This flange closes the top of a flat vacuum valve body and carries a removable bonnet, with which the whole mechanism is lifted out for service. Its datum is the centre of the body: a 304L case 62 x 22 mm outside with R2 corners and a 57 x 17 mm cavity, which enters from below. The bonnet above is 90 x 55 mm, with M6 threads at (±29.5, ±21), (0, ±21) and (±39, ±10) mm. Between them lies a soft copper gasket, 2 mm thick, 69.3 x 31.8 mm outside with R7.9 corners and 4.5 mm wide; the bonnet's own sealing ridge follows a line of 63.5 x 26 mm with R5 corners. The faces should end 0.2 mm apart. A carriage measuring 56.8 x 16.8 mm over its rollers is lowered through the opening. The joint must be helium-testable and survive ultra-high vacuum and a 200 °C bake. Yearly need: 400.

The flange matches the bonnet at 90 x 55 mm and is milled from 11 mm of 304L, which brazes to the case without a change of metal. A socket 5 mm deep takes the case with 0.05 mm a side for filler.

The gasket lies in a recess 1.2 mm deep and 69.5 x 32 mm, which leaves it 0.1 mm a side. A 60° ridge stands in it, directly opposite the bonnet's, with its tip 0.65 mm below the face. At the 0.2 mm gap each ridge bites 0.25 mm into the copper; if the plates meet, it bites 0.35 mm. The sunk tip is also protected on the bench. Recess and ridge are cut after brazing, because furnace heat can move the face.

The carriage has only 0.2 mm of play in the cavity, so a 30° funnel widens the mouth by 1.5 mm a side. A 2 mm groove leads from the recess to the plate's edge for helium. Ten 6.6 mm holes pass the bolts.

The part in CadQuery (millimetres):

```python
"""Top flange."""

from math import radians, tan
import cadquery as cq

CLEAR = {3: 3.4, 4: 4.5, 6: 6.6}
BRAZE = 0.1  # room for filler across the brazed seat, added to the socket
EDGE = 0.4
KNIFE_DEPTH = 0.65
CASE_W = 62
CASE_T = 22
CASE_R = 2
CAVITY_T = 17
WALL = (CASE_T - CAVITY_T) / 2
CAVITY_W = CASE_W - 2 * WALL
PLATE_W = 90
PLATE_D = 55
PLATE_T = 11
PLATE_R = 5
SOCKET, MOUTH_R, FUNNEL, FUNNEL_ANGLE = 5, 1, 1.5, 30  # the mouth leads the carriage into the case
BOLT_PITCH = 29.5
BOLT_Y = 21
END_BOLT_X = 39
END_BOLT_Y = 10
NECK_BOLTS = [(x, y) for x in (-BOLT_PITCH, 0) for y in (-BOLT_Y, BOLT_Y)]
SHORT_BOLTS = [(BOLT_PITCH, -BOLT_Y), (BOLT_PITCH, BOLT_Y)] + [(x, y) for x in (-END_BOLT_X, END_BOLT_X) for y in (-END_BOLT_Y, END_BOLT_Y)]
RECESS_W, RECESS_D, RECESS_R, RECESS_DEPTH, LEAK_W = 69.5, 32, 8, 1.2, 2
RIDGE_INSET, RIDGE_LAND, RIDGE_FLANK = 3, 0.2, 60
RIDGE_H = RECESS_DEPTH - KNIFE_DEPTH
RIDGE_FOOT = RIDGE_LAND / 2 + RIDGE_H / tan(radians(RIDGE_FLANK))


def rounded(width, depth, radius):
    return cq.Sketch().rect(width, depth).vertices().fillet(radius)


def seal_line(inset):
    """A line of the bonnet seal, so far inside the wall of its recess."""
    return rounded(RECESS_W - 2 * inset, RECESS_D - 2 * inset, RECESS_R - inset)


def seal_ridge():
    """The sealing ridge, with its tip on z = 0."""
    foot = cq.Workplane("XY", origin=(0, 0, -RIDGE_H))
    outside = foot.placeSketch(seal_line(RIDGE_INSET - RIDGE_FOOT)).extrude(RIDGE_H, taper=90 - RIDGE_FLANK)
    inside = foot.placeSketch(seal_line(RIDGE_INSET + RIDGE_FOOT)).extrude(RIDGE_H, taper=RIDGE_FLANK - 90)
    return outside.cut(inside)


def seal_recess():
    """What is cut from a face on z = 0 to leave the recess, its ridge and the groove for the helium test."""
    groove = (
        cq.Workplane("XY")
        .box(PLATE_W / 2, LEAK_W, KNIFE_DEPTH, centered=(False, True, False))
        .translate((-PLATE_W / 2, 0, -KNIFE_DEPTH))
    )
    return (
        cq.Workplane("XY", origin=(0, 0, -RECESS_DEPTH))
        .placeSketch(seal_line(0))
        .extrude(RECESS_DEPTH)
        .union(groove)
        .cut(seal_ridge().translate((0, 0, -KNIFE_DEPTH)))
    )


def socket_outline():
    return rounded(CASE_W + BRAZE, CASE_T + BRAZE, CASE_R)


def mouth_outline():
    return rounded(CAVITY_W, CAVITY_T, MOUTH_R)


FUNNEL_DEPTH = RECESS_DEPTH + FUNNEL / tan(radians(FUNNEL_ANGLE))

socket = cq.Workplane("XY").placeSketch(socket_outline()).extrude(SOCKET)
mouth = cq.Workplane("XY").placeSketch(mouth_outline()).extrude(PLATE_T)
funnel = (
    cq.Workplane("XY", origin=(0, 0, PLATE_T - FUNNEL_DEPTH))
    .placeSketch(mouth_outline())
    .extrude(FUNNEL_DEPTH - RECESS_DEPTH, taper=-FUNNEL_ANGLE)
)
bolts = cq.Workplane("XY").pushPoints(NECK_BOLTS + SHORT_BOLTS).circle(CLEAR[6] / 2).extrude(PLATE_T)

result = (
    cq.Workplane("XY")
    .placeSketch(rounded(PLATE_W, PLATE_D, PLATE_R))
    .extrude(PLATE_T)
    .faces("<Z or >Z")
    .edges()
    .chamfer(EDGE)
    .cut(socket)
    .cut(mouth)
    .cut(funnel)
    .cut(seal_recess().translate((0, 0, PLATE_T)))
    .cut(bolts)
)
```
